Last wheel and output shaft of a servo; heights are from the ledge it rests on. It turns on a fixed hollow post, 5.4 mm across and 2.6 mm high, and in a 6.05 mm bush from 8.4 to 11.4 mm. A potentiometer shaft, 3.4 mm with flats 2.0 mm apart, rises inside to 5.4 mm and must follow without play. A 12-tooth pinion (module 0.5, 25°, shift +0.25), 11.25 mm away, drives it between 0.9 and 5.05 mm; above, to 7.95 mm, that gear's wheel has a tip radius of 7.24 mm. A horn with a 25-tooth socket, 5.9 mm over the tips, sits from 12.7 to 16.0 mm, held by a 2.6 mm tapping screw reaching down to 9.2 mm. Fixed ribs, from 5.2 mm up and 4.2 mm out, limit travel to 95° each way: they stop a 3 mm wide tab that points away from the pinion at neutral. Stall: 0.40 N m, with 53 N sideways at 18.3 mm. Damp air; 100,000 yearly.

The side pull bends the shaft most in the bush: 53 × 8.4 = 445 N mm on a 5.96 mm journal with a screw hole gives 22 MPa. The teeth see more, an estimated 60 MPa. Glass-filled nylon bears both, so wheel and shaft can be one moulding.

The 33 teeth are 4.6 mm tall, which keeps 0.45 mm under the neighbour's wheel. The rim is cored from both sides round a 1.4 mm web, leaving 1.4 mm behind the tooth roots. The hub is 7.5 mm, just inside the neighbour's tips.

The journal has 0.09 mm of play, because nylon swells with heat and damp. The post's bore has 0.06 mm. The potentiometer's slot is 0.1 mm wide of the flats, and four small ribs, each crushed by 0.04 mm, take out the play. A tab 3 mm wide, reaching 7.0 mm out and 7.7 mm up, overlaps the fixed ribs by 2.5 mm.

The part in build123d (millimetres):

```python
"""Final gear, driven by the third gear's pinion, below which its rim reaches.

The model's z = 0 is the gear's underside, on the ledge. first_z, second_z, third_z, final_z, spline_top, bush_z,
pot_shaft_top and boss_top count from the servo's underside, 26.0 mm lower.
"""

from math import acos, cos, pi, radians, sin, tan
from build123d import *

draft = 0.5
lead_in, root_r = 0.3, 0.4
mesh_4 = (0.5, 12, 33, 0.25, 25, 1.0, 0.05)  # 54 N, 50 / 60 MPa
root_height = 0.45  # of the teeth's round roots, in widths of the tooth gap at its narrowest
end_float = 0.2  # of every gear
gear_gap = 0.45  # between wheels that overlap
first_face = 0.8
second_face = 1.7
final_face = 3.7
first_z = 23.5
second_z = first_z + first_face + gear_gap
third_z = second_z + second_face + gear_gap
final_rim_d, final_drop, final_web_z, final_web = 12.2, 0.9, 2.3, 1.4
final_z = third_z - final_drop  # its teeth reach below the third gear's pinion
final_hub_d, boss_play = 7.5, 0.06
journal_d, journal_l, journal_play = 6.05, 3.0, 0.09  # the bush closes as it is pressed in, and the nylon journal swells with heat and damp
tab_r, tab_w, tab_h = 7.0, 3.0, 7.7
crush_r, crush_l, crush_pitch, crush = 0.25, 2.0, 1.6, 0.04  # ribs that grip the potentiometer's flats
spline_teeth, spline_d, spline_root_d, spline_l, spline_top = 25, 5.9, 5.4, 3.4, 42.0  # Futaba 25T spline
horn_pilot_d, horn_pilot_l = 2.15, 8.5
bush_z = 34.4
final_shoulder = bush_z - end_float - final_z
seat_play = 0.1
pot_shaft_d = 3.4
pot_flats = 2.0
pot_shaft_top = 31.4
boss_d = 5.4
boss_top = 28.6
ON_BASE = (Align.CENTER, Align.CENTER, Align.MIN)
HANGING = (Align.CENTER, Align.CENTER, Align.MAX)


def level(z, x=0, y=0):
    return Plane(origin=(x, y, z), x_dir=(1, 0, 0), z_dir=(0, 0, 1))


def edges_at(builder, z, radii=None):
    """The edges that lie level at z; with radii, only the circles of those sizes."""
    flat = [e for e in builder.edges() if all(abs((e @ t).Z - z) < 1e-4 for t in (0, 0.5, 1))]
    return [e for e in flat if not radii or e.geom_type == GeomType.CIRCLE and any(abs(e.radius - r) < 0.1 for r in radii)]


def facing_down(x, y, z):
    """The place of a hole that is entered from below."""
    return Plane(origin=(x, y, z), z_dir=(0, 0, -1))


def polar(r, angle):
    return r * cos(angle), r * sin(angle)


def gear_sketch(z, module, teeth, shift, pressure_angle, addendum, thinning, meshes_at=0):
    """Involute spur teeth with round roots, tangent to the flanks. A tooth points along +x, or, with meshes_at=180, a gap along -x."""
    alpha = radians(pressure_angle)
    pitch_r = module * teeth / 2
    base_r, tip_r, root_r = pitch_r * cos(alpha), pitch_r + module * (addendum + shift), pitch_r - module * (1.25 - shift)
    half_tooth = (pi / 2 + 2 * shift * tan(alpha) - thinning / module) / teeth + tan(alpha) - alpha
    low_r = max(base_r, root_r)
    gap = 2 * low_r * (pi / teeth - half_tooth + tan(acos(base_r / low_r)) - acos(base_r / low_r))
    foot_r = root_r + root_height * gap
    start_r = max(base_r, foot_r)
    radii = [start_r + (tip_r - start_r) * (k / 4) ** 1.5 for k in range(5)]
    flank = [(r, half_tooth - tan(acos(base_r / r)) + acos(base_r / r)) for r in radii]
    if start_r - foot_r > module / 20:
        flank.insert(0, (foot_r, flank[0][1]))
    step = 2 * pi / teeth
    mid = pi + step / 2 if meshes_at else 0
    rising = [polar(r, mid - half) for r, half in flank]
    falling = [polar(r, mid + half) for r, half in reversed(flank)]
    with BuildLine() as tooth:
        Spline(*rising)
        Line(rising[-1], falling[0])
        back = Spline(*falling)
        TangentArc(falling[-1], polar(flank[0][0], mid + step - flank[0][1]), tangent=back % 1)
    with BuildSketch(level(z)) as outline:
        make_face([edge.rotate(Axis.Z, k * 360 / teeth) for k in range(teeth) for edge in tooth.edges()])
    return outline.sketch


def wheel_sketch(z, mesh, meshes_at=0):
    module, _, teeth, shift, pressure_angle, _, backlash = mesh
    return gear_sketch(z, module, teeth, -shift, pressure_angle, 1, backlash, meshes_at)


def spline_sketch(z, undersize=0):
    """The 25 serrations of the output shaft."""
    step = 2 * pi / spline_teeth
    tip_r, root_r = (spline_d - undersize) / 2, (spline_root_d - undersize) / 2
    tooth = [(root_r, -0.4), (tip_r, -0.12), (tip_r, 0.12), (root_r, 0.4)]
    with BuildSketch(level(z)) as outline:
        Polygon(*[polar(r, (k + part) * step) for k in range(spline_teeth) for r, part in tooth], align=None)
    return outline.sketch


top, web_top = spline_top - final_z, final_web_z + final_web
socket_z, socket_top = boss_top + end_float - final_z, pot_shaft_top + lead_in - final_z
with BuildPart() as gear:
    extrude(wheel_sketch(0, mesh_4), amount=final_drop + final_face)
    Cylinder(final_rim_d / 2, final_web_z, align=ON_BASE, mode=Mode.SUBTRACT)
    with Locations((0, 0, web_top)):
        Cylinder(final_rim_d / 2, final_face, align=ON_BASE, mode=Mode.SUBTRACT)
    Cylinder(final_hub_d / 2, final_web_z, align=ON_BASE)
    with BuildSketch(level(web_top)):
        Circle(final_hub_d / 2)
    extrude(amount=final_shoulder - web_top, taper=2 * draft)
    fillet(edges_at(gear, final_web_z) + edges_at(gear, web_top), root_r)
    with BuildSketch(level(final_shoulder)):
        Circle((journal_d - journal_play) / 2)
    extrude(amount=journal_l)
    extrude(gear.faces().sort_by(Axis.Z)[-1], amount=top - spline_l - journal_l - final_shoulder, taper=draft)
    extrude(spline_sketch(top - spline_l), amount=spline_l)
    with BuildSketch(Plane.XZ):  # lead-in for the horn
        Polygon((spline_d / 2 - lead_in, top), (spline_d / 2 + lead_in, top - 2 * lead_in), (spline_d / 2 + lead_in, top), align=None)
    revolve(axis=Axis.Z, mode=Mode.SUBTRACT)
    # The stop tab points away from the third gear at neutral
    with Locations((0, 0, web_top)):
        Box(tab_r, tab_w, tab_h - web_top, align=(Align.MAX, Align.CENTER, Align.MIN))
    # Lower bearing, socket with four crush ribs for the potentiometer's flats, and pilot hole of the horn screw
    with Locations(facing_down(0, 0, 0)):
        CounterSinkHole((boss_d + boss_play) / 2, (boss_d + boss_play + lead_in) / 2, socket_z, 90)
    with BuildSketch(level(socket_z)):
        Circle((pot_shaft_d + seat_play) / 2)
        Rectangle(pot_flats + seat_play, 2 * pot_shaft_d, mode=Mode.INTERSECT)
    extrude(amount=socket_top - socket_z, mode=Mode.SUBTRACT)
    with Locations((0, 0, socket_top)):
        with GridLocations(pot_flats + 2 * (crush_r - crush), crush_pitch, 2, 2):
            Cylinder(crush_r, crush_l, align=HANGING)
            with Locations((0, 0, -crush_l)):
                Cone(crush_r / 2, crush_r, 2 * lead_in, align=HANGING)
    with BuildSketch(level(top)):
        Circle(horn_pilot_d / 2)
    extrude(amount=-horn_pilot_l, taper=draft, mode=Mode.SUBTRACT)
    with Locations((0, 0, top)):
        Cone(horn_pilot_d / 2 - lead_in, horn_pilot_d / 2 + lead_in, 2 * lead_in, align=HANGING, mode=Mode.SUBTRACT)

result = gear.part
```
